- Holds the rear ball bearing of a press screw and covers the shaft's end.
- Datum: inner face of the belt cover, which is 4.76 thick, with a 47 bore and four M4 threads on a 55 circle.
- Bearing: 42 × 12, from the datum rearward. Its outer ring must be free to move endways.
- Shaft: ends 27.5 behind the datum, with an M12 nut and a 24 mm washer behind the bearing.
- Load: 1.8 kN radial.
- The drive's air volume changes with each stroke, so it must breathe here, through a filter disc 12 × 1.5. IP54.
- 100 a year.

One turned piece of 6061 can be pilot, bearing seat and cover together. Seat and pilot are cut in one chucking, so the bearing runs true to the belt cover's bore.

The pilot is 46.96 across and passes through the full 4.76 mm of the cover; with the 42 mm seat inside, its wall is 2.5 mm. The seat is 12.5 deep for a 12 mm bearing, which leaves the outer ring 0.5 to float. Pressure there is only 1,800 ÷ (42 × 12) = 3.6 N/mm².

Behind the bearing a 26 mm bore clears nut and washer. A 3 mm hole through the end wall lets the drive breathe, and the filter disc is glued over it by its rim, 1 mm short of the shaft. Outside, a 67 mm flange takes four countersunk M4 screws, and the boss behind it drops to 31.

The model, in OpenSCAD:

```openscad
// End cap. z = 0 is the outer end of the boss, and z runs forward; the datum, the belt cover's inner face, lies at z = 33.

$fn = 96;
eps = 0.01;

CLEAR = 4.5;  // ISO 273 medium, M4
SUNK_HEAD = 2.24;
SPIGOT_PLAY = 0.04;  // off the shaft, in a pilot or key
LEAD_IN = 0.5;

REAR_BEARING = 42;  // outside diameter
COVER_T = 4.76;
CAP_PILOT = 47;
CAP_SCREWS = 27.5;  // radius of the screw circle
CAP_L = 33;
CAP_BOSS = 17;
CAP_SEAT = 20.5;
BOSS_CHAMFER = 1.5;
FLANGE_CHAMFER = 0.5;

spigot = CAP_PILOT - SPIGOT_PLAY;
flange_top = CAP_L - COVER_T;

// Profiles as [diameter, z]
CAP_OUT = [
    [31 - 2 * BOSS_CHAMFER, 0], [31, BOSS_CHAMFER],
    [31, CAP_BOSS],
    [67 - 2 * FLANGE_CHAMFER, CAP_BOSS], [67, CAP_BOSS + FLANGE_CHAMFER],
    [67, flange_top],
    [spigot, flange_top],
    [spigot, CAP_L - LEAD_IN], [spigot - 2 * LEAD_IN, CAP_L]
];
CAP_IN = [
    [REAR_BEARING + 2 * LEAD_IN, CAP_L], [REAR_BEARING, CAP_L - LEAD_IN],
    [REAR_BEARING, CAP_SEAT],
    [34, CAP_SEAT], [34, CAP_SEAT - 1],
    [26, CAP_SEAT - 1], [26, 3],
    [3, 3], [3, 0]
];

module turned(points) {
    rotate_extrude()
        polygon([for (p = points) [p[0] / 2, p[1]]]);
}

// Through hole going up from z = 0, countersunk at its mouth
module drill(d, depth, sink) {
    turned([
        [0, -eps], [sink, -eps], [sink, 0],
        [d, (sink - d) / 2], [d, depth + eps], [0, depth + eps]
    ]);
}

difference() {
    turned(concat(CAP_OUT, CAP_IN));

    for (a = [45:90:315])
        rotate([0, 0, a])
            translate([CAP_SCREWS, 0, CAP_BOSS])
                drill(CLEAR, flange_top - CAP_BOSS, SUNK_HEAD * 4);
}
```
